- Half of a gripper for light blocks; its mirror image works opposite. Datum: the pivot, an M3 screw 30.5 mm from the gripper's centre line, on 16 mm washers.
- When shut, the link's M3 pin lies 15.7 mm toward the centre line and 12.4 mm behind the pivot. The link pulls it with up to about 8 N and pushes it with up to about 17 N.
- The tips meet on the centre line, about 50 to 60 mm ahead of the pivot.
- From shut, it opens through about 100°. No part may cross the centre line.
- It holds half of a 20 g block up to 30 mm wide.
- Used with wet hands. 10,000 a year, half of each hand.

The link pulls behind the pivot and the tip closes ahead of it, so the jaw is a bell crank: a short arm with the pin 20 mm out, and an L-shaped finger. Laser-cut 2.5 mm plywood has two like faces, so one outline turned over makes both hands.

The limbs are 16 mm wide, matching the washers. When shut, the limb at the pivot leans outward by 20°, which leaves room for a block behind the tips. The finger's end is cut at 18°, so the two ends meet within 2° each of parallel.

As the jaw opens, the short arm swings close to the centre line. Its R8 end stays 1.5 mm clear. Pivot and pin holes are 3.2 mm.

The part in FreeCAD (millimetres):

```python
"""Jaw. The origin is the pivot; the finger points to +x. Turned over, it is the other jaw.

Turned 20 degrees clockwise about the pivot, it stands shut, with +x toward the centre line and +y to the back.
"""

import FreeCAD as App
import Part
from FreeCAD import Vector
import math

T = 2.5  # basswood model plywood, sanded; set to each batch as measured (2.3 to 2.7)
PIVOT_HOLE = 3.2  # runs on an M3 screw
JAW_W, JAW_L, JAW_REACH, JAW_HEEL_R = 16, 48.5, 49.5, 6
JAW_TIP_SLANT, JAW_TIP_R, JAW_TOE_R = 18, 2, 4
JAW_KNEE, JAW_ARM_L, JAW_ARM_ANGLE = 2.7, 18.8, 38
JAW_PIN = (10.5, 17)


def polar(length, angle):
    return Vector(length * math.cos(math.radians(angle)), length * math.sin(math.radians(angle)), 0)


half = JAW_W / 2
mitre = half * math.tan(math.radians(JAW_ARM_ANGLE / 2))
arm_end = Vector(0, JAW_KNEE, 0) + polar(JAW_ARM_L, 90 - JAW_ARM_ANGLE)
across = polar(half, -JAW_ARM_ANGLE)
heel, toe = Vector(-half, -JAW_L, 0), Vector(JAW_REACH, -JAW_L, 0)
tip = Vector(JAW_REACH - JAW_W * math.tan(math.radians(JAW_TIP_SLANT)), JAW_W - JAW_L, 0)

sides = Part.makePolygon([
    arm_end - across,
    Vector(-half, JAW_KNEE + mitre, 0),
    heel,
    toe,
    tip,
    Vector(half, JAW_W - JAW_L, 0),
    Vector(half, JAW_KNEE - mitre, 0),
    arm_end + across,
])
arm_round = Part.Arc(arm_end + across, arm_end + polar(half, 90 - JAW_ARM_ANGLE), arm_end - across).toShape()
outline = Part.Wire(sides.Edges + [arm_round])
jaw = Part.Face(outline).extrude(Vector(0, 0, T))

for corner, radius in ((heel, JAW_HEEL_R), (toe, JAW_TOE_R), (tip, JAW_TIP_R)):
    middle = corner + Vector(0, 0, T / 2)
    jaw = jaw.makeFillet(radius, [e for e in jaw.Edges if e.CenterOfMass.distanceToPoint(middle) < 0.001])

for x, y in ((0, 0), JAW_PIN):
    jaw = jaw.cut(Part.makeCylinder(PIVOT_HOLE / 2, T + 2, Vector(x, y, -1)))

result = jaw
Part.show(result)
```
